The lid closes a controller box and carries a pan-tilt head. Datum: pan axis at the seam; z up, in mm.

- Box: outside x ±43.7, y −100.7 to 21.6; opening x ±37.7, y −89.7 to 15.6, R5.5. A groove 3 × 1.2 in its rim, centred 3 outside the opening, holds a seal cord 2 × 1.5 for the lid's flat underside. Posts in its corners end 6.5 below the seam. M3 screws rise at x ±33, y −85 and 10.9, to 1.4 below the seam.
- Head on top: x −43.7 to 22.6, y ±21.6. 1/4-20 screws from below at x −20.8 and 14.2, y 0. Dowels Ø3 stand 3 out at (−32, −11) and (9, 12). Seal cord 2 × 1.5, 2.8 inside its outline. Foil disc Ø20 × 0.1 under it on the axis.
- Wiring: bush Ø9.9 with a ring Ø11.6 × 0.8 caught under the head, at (11.5, −10.5); a 9.8 × 4.5 plug passes at (−22.75, −11).
- Overturning moment 6.6 N·m, any direction.
- Outdoors, IP66; 300 yearly.

The head's moment enters through two bolts, so the plate should be thick there and may be thin at the rim. I mill 6061-T6 plate to 3.2 mm at the edge. A 2.5 mm spigot, with 0.15 mm of play a side, locates it in the box and brings the middle to 5.7 mm.

Screws from below need more thread than that, so each corner has a 9.5 mm lug reaching 6.3 mm down. The M3 screws engage 4.9 mm, and their holes end about 1.2 mm under the top face, so no water gets in.

On top, a groove 3 × 1.2 mm squeezes the head's cord by 0.3 mm. The dowel holes are 3.1 mm, a slip fit. A 0.3 mm recess clears the foil. The bush's ring drops into a 12 mm seat 1 mm deep, and the plug, 10.8 mm across its diagonal, passes an 11 mm hole.

The part in FreeCAD (millimetres):

```python
"""Base lid."""

import math

import FreeCAD as App
import Part
from FreeCAD import Vector

Z = Vector(0, 0, 1)
BOTH = (-1, 1)
CORNERS = [(a, b) for a in BOTH for b in BOTH]
QUARTER = 6.35  # 1/4-20 UNC
GLAND_THREAD = 12  # M12 x 1.5
PITCH = {2: 0.4, 2.5: 0.45, 3: 0.5, 4: 0.7, 5: 0.8, QUARTER: 1.27, GLAND_THREAD: 1.5}
TAP_DRILL = {2: 1.6, 2.5: 2.05, 3: 2.5, 4: 3.3, 5: 4.2, QUARTER: 5.1, GLAND_THREAD: 10.5}
CLEARANCE = {2: 2.2, 2.5: 2.9, 3: 3.4, 5: 5.2, QUARTER: 6.7}
CHIP_ROOM = 3  # pitches drilled under a blind thread
LEAD_IN = 0.3  # chamfer at seats and shaft ends
SPIGOT_PLAY = 0.15  # a side
GROOVE_W = 3
GROOVE_DEPTH = 1.2
DOWEL_SLIP = 3.1
CENTRES = 22.75
BASE_W = 87.4
BASE_FRONT = -100.7
BASE_REAR = 21.6
EDGE_R = 0.5
BOX_WALL = 6
BOX_FRONT_WALL = 11
ROOM_R = 5.5
ROOM_X, ROOM_FRONT, ROOM_REAR = BASE_W / 2 - BOX_WALL, BASE_FRONT + BOX_FRONT_WALL, BASE_REAR - BOX_WALL
ROOM_MID = (ROOM_FRONT + ROOM_REAR) / 2
LID_SCREW_INSET = 4.7
LID_SCREWS = [(a * (ROOM_X - LID_SCREW_INSET), y) for a in BOTH for y in (ROOM_FRONT + LID_SCREW_INSET, ROOM_REAR - LID_SCREW_INSET)]
LID_T = 3.2
LID_SPIGOT, LUG_DEPTH, LUG_W, LUG_R, LUG_THREAD, LID_DOWEL_DEPTH = 2.5, 6.3, 9.5, 3, 6, 3.5
TAPE_RECESS = 20.5
TAPE_RECESS_DEPTH = 0.3
HALF_DEPTH = BASE_REAR
PAN_LEFT = -BASE_W / 2
PAN_RIGHT = 22.6
WIRE_HOLE, WIRE_HOLE_D, BUSH_SEAT_D, BUSH_SEAT_DEPTH = (11.5, -10.5), 10, 12, 1
LID_HOLE = (-CENTRES, -11)
LID_HOLE_D = 11
HEAD_BOLTS, HEAD_DOWELS = [(-20.8, 0), (14.2, 0)], [(-32, -11), (9, 12)]
HEAD_GROOVE_INSET = 2.8


def frame(u0, u1, v0, v1, r, grow=0):
    """A rectangle with round corners, grown on all sides."""
    r = r + grow
    return [(u0 - grow, v0 - grow, r), (u1 + grow, v0 - grow, r), (u1 + grow, v1 + grow, r), (u0 - grow, v1 + grow, r)]


BASE_PLAN = (-BASE_W / 2, BASE_W / 2, BASE_FRONT, BASE_REAR, EDGE_R)
ROOM_PLAN = (-ROOM_X, ROOM_X, ROOM_FRONT, ROOM_REAR, ROOM_R)
HEAD_GROOVE = (PAN_LEFT + HEAD_GROOVE_INSET, PAN_RIGHT - HEAD_GROOVE_INSET, HEAD_GROOVE_INSET - HALF_DEPTH, HALF_DEPTH - HEAD_GROOVE_INSET, 5)
LUGS = [[(x, y, ROOM_R - SPIGOT_PLAY), (x - a * LUG_W, y, LUG_R), (x - a * LUG_W, y - b * LUG_W, LUG_R), (x, y - b * LUG_W, LUG_R)]
        for a, b in CORNERS for x, y in [(a * (ROOM_X - SPIGOT_PLAY), ROOM_MID + b * (ROOM_REAR - ROOM_MID - SPIGOT_PLAY))]]


def level(points, z):
    return [(p[0], p[1], z) for p in points]


def outline(corners):
    """A face of one outline with square, rounded corners."""
    points = [Vector(u, v, 0) for u, v, r in corners]
    arcs = []
    for i, p in enumerate(points):
        r = corners[i][2]
        back = (points[i - 1] - p).normalize()
        on = (points[(i + 1) % len(points)] - p).normalize()
        arcs.append((p + back * r, p + (back + on) * (r * (1 - math.sqrt(0.5))), p + on * r))
    edges = []
    for i, (start, middle, end) in enumerate(arcs):
        edges.append(Part.LineSegment(arcs[i - 1][2], start).toShape())
        edges.append(Part.Arc(start, middle, end).toShape())
    return Part.Face(Part.Wire(edges))


def pad(face, start, end):
    """Extrudes a face in XY between two heights."""
    return face.translated(Z * start).extrude(Z * (end - start))


def turned(profile):
    """A solid of revolution about Z from (radius, z) points."""
    points = [Vector(r, 0, z) for r, z in profile]
    face = Part.Face(Part.makePolygon(points + points[:1]))
    return face.revolve(Vector(0, 0, 0), Z, 360)


def bores(points, way, profile):
    """Cutters for a round hole of (radius, depth) steps into the face at each point."""
    cutter = turned([(0, 0), *profile])
    cutters = []
    for p in points:
        bore = cutter.copy()
        bore.Placement = App.Placement(Vector(*p), App.Rotation(Z, way))
        cutters.append(bore)
    return cutters


def holes(points, way, d, depth, lead_in=0, point=False):
    mouth = [(d / 2 + lead_in, 0), (d / 2, lead_in)] if lead_in else [(d / 2, 0)]
    return bores(points, way, [*mouth, (d / 2, depth), (0, depth + 0.3 * d * point)])


def tapped(points, way, d, depth):
    core, bottom = TAP_DRILL[d], depth + CHIP_ROOM * PITCH[d]
    return bores(points, way, [(d / 2, 0), (d / 2, depth), (core / 2, depth), (core / 2, bottom), (0, bottom + 0.3 * core)])


lid = pad(outline(frame(*BASE_PLAN)), 0, LID_T)
spigot = pad(outline(frame(*ROOM_PLAN, -SPIGOT_PLAY)), -LID_SPIGOT, 0)
lugs = [pad(outline(lug), -LUG_DEPTH, -LID_SPIGOT) for lug in LUGS]
lid = lid.multiFuse([spigot, *lugs]).removeSplitter()
lid = lid.cut(tapped(level(LID_SCREWS, -LUG_DEPTH), Z, 3, LUG_THREAD))

groove = pad(outline(frame(*HEAD_GROOVE, GROOVE_W / 2)), LID_T - GROOVE_DEPTH, LID_T)
groove = groove.cut(pad(outline(frame(*HEAD_GROOVE, -GROOVE_W / 2)), LID_T - GROOVE_DEPTH, LID_T))
lid = lid.cut(groove)

lid = lid.cut(holes(level(HEAD_BOLTS, LID_T), -Z, CLEARANCE[QUARTER], LID_T + LID_SPIGOT))
lid = lid.cut(holes(level([WIRE_HOLE], LID_T), -Z, WIRE_HOLE_D, LID_T + LID_SPIGOT))
lid = lid.cut(holes(level([WIRE_HOLE], LID_T), -Z, BUSH_SEAT_D, BUSH_SEAT_DEPTH))
lid = lid.cut(holes(level([LID_HOLE], LID_T), -Z, LID_HOLE_D, LID_T + LID_SPIGOT))
lid = lid.cut(holes(level(HEAD_DOWELS, LID_T), -Z, DOWEL_SLIP, LID_DOWEL_DEPTH, LEAD_IN, point=True))
lid = lid.cut(holes([(0, 0, LID_T)], -Z, TAPE_RECESS, TAPE_RECESS_DEPTH))

result = lid.removeSplitter()
Part.show(result)
```
